Design the spacer that holds the second deck of a small indoor robot above its base plate. Four stand in each robot, so 1,600 are needed a year.
- The gap between the two plates is 121 mm. Both plates are 2 mm aluminium.
- Each plate offers one 4.5 mm hole per post, the upper straight above the lower.
- Each post carries 32 N downward and, in hard braking, 12 N sideways in any direction at its top. The plates stay parallel, so each end must resist about 0.7 N m of tilt.
- In two of the four places a flat row of sensor leads, 10 mm wide and 2 mm thick, runs up the post. The leads have plugs on, so they must go in from the side.
- Students remove the deck often, with one hand tool and from outside the plates.
- Keep it light.

Leads that go in from the side call for an open section, so the post is a channel, 16 mm wide and 8.5 deep, folded from 2 mm DC01. Its 12 mm inside width takes the 10 mm row of leads.

A tab folds over each end and is tapped M4 on the common hole line. One screw through each plate then holds the post, and no nut has to be reached. The tabs are 15 x 16 mm. Their flat ends nearest the screw where the bend to the web begins, 5 mm away, so 0.7 N m of tilt needs only about 140 N of clamping force.

The channel's sides cannot fold into the tabs, so they run down to them and are welded there. That ties tab, web and sides together just where bending is greatest, and the stress in the channel stays near 12 MPa. The 1 mm inside bends leave a neck 10 mm wide between web and tab. Black powder coat keeps off rust.

The part in OpenSCAD (millimetres):

```openscad
// Lower post.

$fn = 96;

SHEET = 2;
MID = SHEET / 2;
M4 = 4;
LOWER_POST = 121;
POST_WIDTH = 16;
POST_DEPTH = 8.5;
POST_WEB = 8;
POST_BEND = 1;
POST_TAB_END = 7;
POST_SEAM = 0.2;
SIDES = [-1, 1];  // the channel's sides, at -y and +y
eps = 0.01;

length = LOWER_POST;

flank = POST_WIDTH / 2 - MID;
knee = SHEET + POST_BEND;
relief = POST_WEB - knee - 0.5;

// A rectangle from start to end in x and from low to high in y, with its corners at end rounded.
module rounded(start, end, low, high, radius) {
    hull() {
        translate([start, low]) square([eps, high - low]);
        for (y = [low + radius, high - radius])
            translate([end - radius, y]) circle(radius);
    }
}

// The section of a sheet bent to a U that opens to -x, from start to the web, between low and high.
module bent(start, low, high, radius) {
    difference() {
        rounded(start, POST_WEB, low, high, radius + SHEET);
        rounded(start - eps, POST_WEB - SHEET, low + SHEET, high - SHEET, radius);
    }
}

module tab() {
    linear_extrude(SHEET)
        hull() {
            for (side = SIDES)
                translate([MID - POST_TAB_END, side * (POST_WIDTH / 2 - MID)]) circle(MID);
            translate([0, -POST_WIDTH / 2]) square([relief, POST_WIDTH]);
        }
}

module channel() {
    difference() {
        union() {
            translate([0, 0, knee])
                linear_extrude(length - 2 * knee)
                    bent(POST_WEB - POST_DEPTH, -POST_WIDTH / 2, POST_WIDTH / 2, POST_BEND);

            // flanks, up to the seams at the tabs
            for (side = SIDES)
                translate([POST_WEB - POST_DEPTH, side * flank - MID, SHEET + POST_SEAM])
                    cube([relief + POST_DEPTH - POST_WEB, SHEET, length - 2 * (SHEET + POST_SEAM)]);

            // necks
            rotate([90, 0, 0])
                linear_extrude(2 * (POST_WIDTH / 2 - knee), center = true)
                    bent(0, 0, length, POST_BEND);

            for (z = [0, length - SHEET])
                translate([0, 0, z]) tab();
        }
        translate([0, 0, -eps]) cylinder(r = M4 / 2, h = length + 2 * eps);
    }
}

channel();
```
